This housing closes the rear of a servo motor. It holds the rear bearing and the brake, and keeps the encoder from turning. Datum: its front joint face, distances backward.

- Bracket: spigot 164.98, 6 long, with a 2 mm O-ring.
- Brake magnet: 148 across, back face at 39, bore 76 from 23 on; three M6 screws, 134 circle, at 30°, 150°, 270°; 5 mm dowel at 210°.
- Bearing liner: steel, from 24 to 44.4; 62.1 outside as far as 36, 61.8 from 37 on. In it the bearing, from 27 to 42, and behind that a wave washer, which presses on the housing at 44.4. Shaft tail 20.
- Behind, at 49: cover with a 108 bore, four M4, 128 circle, at 45°; encoder feet, two M3, 82 circle, at 0° and 180°.
- Four M8 screws, 184 circle, at 30° and every 90°.
- On top, at 21.5: receptacle 25.4 square, M3 on an 18.26 square, barrel 15.9, 7 deep, its solder cups down to 12.

Body 176 across, corners free for mounting bolts. Loads: 1,020 N at the bearing, 59 N m from the brake. Coolant mist; 4,000 a year.

Everything here must centre on the bearing. The front register, the boss that centres the magnet and the liner's seat are therefore turned in one holding. The blank is a gravity die casting in A356, with a slide for the receptacle's block.

The floor is 10 thick, from 39 to 49, and takes the brake's torque through screws and dowel. From it a boss reaches 15 forward into the magnet's bore, so the bearing sits inside the brake and adds little length. The boss is turned to 75.87, because the pressed liner swells it again. The liner's seat is 62, so the liner goes in 0.1 tight from 24 to 36, where the boss stands free; its nose, from 37 on, has 0.2 play.

Corner recesses bring the M8 seats forward to 35.5, which shortens the screws. The M4 and M3 threads are blind, so they open no way into the brake.

Behind, a 107.92 spigot, 5 long, centres the cover. The receptacle's block is 26.4 square, with its pad 10 above the body's flat.

The part in CadQuery (millimetres):

```python
"""Brake housing.

z = 0 is the motor's mounting face, and z runs backward: the front joint face, the brief's datum, is at z = 104. y points up, to the receptacle.
The yoke is the brake's magnet.
"""

import math
import cadquery as cq

DRAFT = 1.5  # degrees, on castings
STOCK = 1.0
LEAD_IN = 0.5  # chamfer of spigots and seats
PILOT_PLAY = 0.08  # comes off the spigots of cover and brake yoke
PITCH = {3: 0.5, 4: 0.7, 5: 0.8, 6: 1.0, 8: 1.25}  # ISO 261 coarse threads
CLEARANCE = {3: 3.4, 4: 4.5, 6: 6.6, 8: 9.0}  # ISO 273 medium
GLAND_DEPTH = 1.6
GLAND_WIDTH = 2.4
SPIGOT_LENGTH = 6
REAM_RUN_OUT, REAM_STOCK = 0.6, 0.2  # a blind dowel hole is drilled so much deeper and smaller
FLANGE = 176
HALF = FLANGE / 2
TIE_PCD, TIE_ANGLE, TIE_M = 184, 30, 8  # the four M8 screws
JACK_ANGLE = 60
POCKET_W = 18
REAR_BEARING_W, REAR_BEARING_Z = 15, 131  # 6205-2RS: the brake passes over it
SLEEVE_D = 62
SLEEVE_PRESS = 0.1
WAVE_GAP = 2.4
FRAME_BACK_Z = 94
ARM, CROWN, EDGE_R, HOLLOW_R = 57, 2, 3, 18  # the cross-shaped outline


def polar(r, degrees):
    return r * math.cos(math.radians(degrees)), r * math.sin(math.radians(degrees))


def circle_of(d, count, first=0):
    return [polar(d / 2, first + 360 * k / count) for k in range(count)]


BRAKE_HOLES, BRAKE_OPENING, BRAKE_Z, BRAKE_PAD_Y = 18.26, 16.5, 125.5, 98  # size 10SL-4
RECEPTACLE_M = 3
BRACKET_BACK_Z = 104
HOUSING_BACK_Z = 153
HOUSING_PILOT_D, HOUSING_FLOOR_Z = 165, 143
REAR_SEAT_Z, HOUSING_EDGE_R, HOUSING_RIM_Z = 139.5, 2.5, 152.5
REAR_PAD_D = 148  # the turned seat of cover and yoke screws
BLOCK_W, BLOCK_R, BLOCK_BLEND = 26.4, 2, 2  # under the brake receptacle
LOBE_CORE_D, LOBE_CORE_Z = 9, 146
REAR_BOSS_D, REAR_BOSS_Z, TAIL_HOLE_D = 76, 128, 30
DOWEL_D = 5
DOWEL_L = 10
DOWEL_ANGLE = 210
WAVE_SEAT_Z = REAR_BEARING_Z + REAR_BEARING_W + WAVE_GAP
COVER_PILOT_D, COVER_PILOT_Z, COVER_PILOT_WALL = 108, 158, 3.5
COVER_PCD = 128
COVER_M = 4
COVER_THREAD = 6.6
BRAKE_D = 148
BRAKE_PCD = 134
BRAKE_M = 6
SPACERS = 3
SPACER_ANGLE = 30
BASE_PCD = 82
BASE_M = 3
BASE_THREAD = 6.3
TIE_HOLES = circle_of(TIE_PCD, 4, TIE_ANGLE)
FREE_LOBES = circle_of(TIE_PCD, 4, JACK_ANGLE)
COVER_HOLES = circle_of(COVER_PCD, 4, 45)
BASE_HOLES = circle_of(BASE_PCD, 2)
SPACER_HOLES = circle_of(BRAKE_PCD, SPACERS, SPACER_ANGLE)
DOWEL_AT = polar(BRAKE_PCD / 2, DOWEL_ANGLE)


def lean(depth, degrees=DRAFT):
    """What a drafted wall loses over that depth."""
    return depth * math.tan(math.radians(degrees))


def turned(points):
    """A solid turned about z, from corners (diameter, z)."""
    return cq.Workplane("XZ").polyline([(d / 2, z) for d, z in points]).close().revolve(360, (0, 0, 0), (0, 1, 0))


def bore(points):
    """The room inside a bore's contour."""
    return turned([(0, points[0][1]), *points, (0, points[-1][1])])


def outside(points, reach=300):
    """All that lies outside a turned contour."""
    return turned([*points, (reach, points[-1][1]), (reach, points[0][1])])


def holes(d, z0, z1, at=((0, 0),), plane="XY"):
    """Cylinders from z0 to z1."""
    return cq.Workplane(plane).workplane(offset=z0).pushPoints(at).circle(d / 2).extrude(z1 - z0)


def tap_drill(m):
    return round(m - PITCH[m] + 0.001, 1)


def drill_depth(m, thread, run_out=3):
    """The run-out is in pitches."""
    return thread + run_out * PITCH[m]


def tapped(m, z, thread, way, at=((0, 0),), plane="XY", run_out=3):
    """Blind threads that enter at z and run that way."""
    drilled = holes(tap_drill(m), z, z + way * drill_depth(m, thread, run_out), at, plane)
    return holes(m, z, z + way * thread, at, plane).union(drilled)


def reamed(d, z, depth, way, at=((0, 0),), plane="XY"):
    """Blind dowel holes, H7."""
    drilled = holes(d - REAM_STOCK, z, z + way * (depth + REAM_RUN_OUT), at, plane)
    return holes(d, z, z + way * depth, at, plane).union(drilled)


def top_plane(y, z):
    """A level plane at height y, about the place z on the shaft; its own y points forward."""
    return cq.Plane(origin=(0, y, z), xDir=(1, 0, 0), normal=(0, 1, 0))


def corners(spacing):
    return [(sx * spacing / 2, sy * spacing / 2) for sx, sy in ((1, 1), (-1, 1), (-1, -1), (1, -1))]


def spigot(d, z, way, length=SPIGOT_LENGTH, play=PILOT_PLAY):
    """Contour of a register that stands on the face z, from its tip to its root."""
    d, tip = d - play, z + way * length
    return [(d - 2 * LEAD_IN, tip), (d, tip - way * LEAD_IN), (d, z)]


def gland(d, z, way):
    """Contour of the O-ring's room at the mouth of a register's bore."""
    wide = d + 2 * GLAND_DEPTH
    return [(wide + 0.6, z), (wide, z + way * 0.6), (wide, z + way * GLAND_WIDTH), (d + 0.6, z + way * GLAND_WIDTH), (d, z + way * (GLAND_WIDTH + 0.3))]


def rounded_square(width, radius):
    return cq.Sketch().rect(width, width).vertices().fillet(radius)


def body_outline(z, inset=0.0):
    """The cross-shaped outline: flat above and below, crowned flanks, hollow corners for the mounting bolts."""
    top, arm = HALF - inset, ARM - inset
    wire = (
        cq.Workplane("XY", origin=(0, 0, z))
        .moveTo(top - CROWN, -arm)
        .threePointArc((top, 0), (top - CROWN, arm))
        .lineTo(arm, arm)
        .lineTo(arm, top)
        .lineTo(-arm, top)
        .lineTo(-arm, arm)
        .lineTo(CROWN - top, arm)
        .threePointArc((-top, 0), (CROWN - top, -arm))
        .lineTo(-arm, -arm)
        .lineTo(-arm, -top)
        .lineTo(arm, -top)
        .lineTo(arm, -arm)
        .close()
        .val()
    )
    inner = lambda v: math.hypot(v.X, v.Y) < HALF + EDGE_R
    face = cq.Face.makeFromWires(wire)
    face = face.fillet2D(EDGE_R, [v for v in face.Vertices() if not inner(v)])
    face = face.fillet2D(HOLLOW_R + inset, [v for v in face.Vertices() if inner(v)])
    return face.outerWire()


POCKET_WAYS = [90 * k for k in range(4)]  # each pocket opens to its edge
BLOCK_TOP = top_plane(BRAKE_PAD_Y, BRAKE_Z)
BLOCK_THREAD = 7


def housing_casting():
    front, back, floor = BRACKET_BACK_Z - STOCK, HOUSING_BACK_Z + STOCK, HOUSING_FLOOR_Z - STOCK
    boss, tip, mouth = REAR_BOSS_Z - STOCK, COVER_PILOT_Z + STOCK, HOUSING_PILOT_D - 2 * STOCK
    seat, ring = SLEEVE_D - 2 * STOCK, COVER_PILOT_D - 2 * COVER_PILOT_WALL
    outlines = [
        body_outline(front, lean(BRACKET_BACK_Z - FRAME_BACK_Z, 1)),
        body_outline(HOUSING_RIM_Z, lean(HOUSING_RIM_Z - FRAME_BACK_Z, 1.3)),
    ]
    part = cq.Workplane(obj=cq.Solid.makeLoft(outlines, True))

    # corner recesses for the rear screws
    x, y = TIE_HOLES[0]
    pocket = (
        cq.Workplane("XY", origin=(x + POCKET_W / 2, y + POCKET_W / 2, REAR_SEAT_Z))
        .placeSketch(rounded_square(2 * POCKET_W - 1, POCKET_W / 2 - 0.5))
        .extrude(back - REAR_SEAT_Z, taper=-DRAFT)
    )
    for way in POCKET_WAYS:
        part = part.cut(pocket.rotate((0, 0, 0), (0, 0, 1), way))

    def pocket_mouth(edge):
        c = edge.Center()
        return REAR_SEAT_Z + 1 < c.z < HOUSING_RIM_Z - 1 and math.hypot(c.x, c.y) > HALF + 1

    part = part.edges().filter(pocket_mouth).fillet(EDGE_R)
    part = part.edges(">Z").fillet(HOUSING_EDGE_R)
    part = part.union(bore([(REAR_PAD_D + STOCK, HOUSING_RIM_Z), (REAR_PAD_D, back)]))

    block = (
        cq.Workplane("XZ", origin=(0, BRAKE_PAD_Y + STOCK, BRAKE_Z))
        .placeSketch(rounded_square(BLOCK_W, BLOCK_R))
        .extrude(BRAKE_PAD_Y + 3 - HALF, taper=-DRAFT)
    )
    reach = 0.6 * BLOCK_W
    block_root = cq.selectors.BoxSelector((-reach, HALF - 3, BRAKE_Z - reach), (reach, HALF, BRAKE_Z + reach))
    part = part.union(block).edges(block_root).fillet(BLOCK_BLEND)

    part = part.union(turned([(COVER_PILOT_D + 3 * STOCK, back), (COVER_PILOT_D + 2 * STOCK, tip), (ring - 2 * STOCK, tip), (ring - 3 * STOCK, back)]))
    room = [(mouth, front), (mouth - 2 * lean(floor - front), floor), (REAR_BOSS_D + 2 * STOCK + 2 * lean(floor - boss, 2), floor), (REAR_BOSS_D + 2 * STOCK, boss)]
    room += [(seat, boss), (seat - 2 * lean(WAVE_SEAT_Z - boss), WAVE_SEAT_Z - STOCK)]
    lobe_cores = (
        cq.Workplane("XY", origin=(0, 0, front))
        .pushPoints(FREE_LOBES)
        .circle(LOBE_CORE_D / 2)
        .extrude(LOBE_CORE_Z - front, taper=DRAFT)
    )
    return part.cut(bore(room)).cut(lobe_cores)


HOUSING_REGISTER_Z = BRACKET_BACK_Z + SPIGOT_LENGTH + 1
HOUSING_MOUTH = [*gland(HOUSING_PILOT_D, BRACKET_BACK_Z, 1), (HOUSING_PILOT_D, HOUSING_REGISTER_Z), (HOUSING_PILOT_D - 4, HOUSING_REGISTER_Z + 2)]
YOKE_SEAT_D = BRAKE_D + 4
REAR_BOSS = spigot(REAR_BOSS_D - SLEEVE_PRESS / 2, HOUSING_FLOOR_Z, -1, HOUSING_FLOOR_Z - REAR_BOSS_Z)  # the liner swells it again
REAR_SEAT = [(SLEEVE_D + 2 * LEAD_IN, REAR_BOSS_Z), (SLEEVE_D, REAR_BOSS_Z + LEAD_IN), (SLEEVE_D, WAVE_SEAT_Z), (TAIL_HOLE_D, WAVE_SEAT_Z), (TAIL_HOLE_D, HOUSING_BACK_Z)]
HOUSING_BACK = spigot(COVER_PILOT_D, HOUSING_BACK_Z, 1, COVER_PILOT_Z - HOUSING_BACK_Z)
ENCODER_SEAT_D = COVER_PILOT_D - 2 * COVER_PILOT_WALL
REAR_THREADS, SHORT_RUN_OUT = [(COVER_M, COVER_THREAD, COVER_HOLES), (BASE_M, BASE_THREAD, BASE_HOLES)], 1.6

# the faced ends and the faced block
faced = (
    cq.Workplane("XY", origin=(0, BRAKE_PAD_Y - FLANGE - 24, BRACKET_BACK_Z))
    .box(FLANGE + 24, FLANGE + 24, COVER_PILOT_Z - BRACKET_BACK_Z, centered=(True, False, False))
)

part = (
    housing_casting()
    .intersect(faced)
    .cut(bore(HOUSING_MOUTH))
    .cut(bore(REAR_SEAT))
    .cut(outside(REAR_BOSS, YOKE_SEAT_D))
    .cut(outside(HOUSING_BACK))
    .cut(holes(YOKE_SEAT_D, BRACKET_BACK_Z, REAR_BOSS_Z))
    .cut(holes(ENCODER_SEAT_D, HOUSING_BACK_Z, COVER_PILOT_Z))
    .cut(holes(CLEARANCE[TIE_M], BRACKET_BACK_Z, REAR_SEAT_Z, TIE_HOLES))
    .cut(holes(CLEARANCE[BRAKE_M], HOUSING_FLOOR_Z, HOUSING_BACK_Z, SPACER_HOLES))
)
for m, thread, at in REAR_THREADS:
    part = part.cut(tapped(m, HOUSING_BACK_Z, thread, -1, at, run_out=SHORT_RUN_OUT))
part = (
    part.cut(reamed(DOWEL_D, HOUSING_FLOOR_Z, DOWEL_L / 2, 1, [DOWEL_AT]))
    .cut(holes(BRAKE_OPENING, 0, HALF - BRAKE_PAD_Y - 10, plane=BLOCK_TOP))
    .cut(tapped(RECEPTACLE_M, 0, BLOCK_THREAD, -1, corners(BRAKE_HOLES), BLOCK_TOP))
)

result = part
```
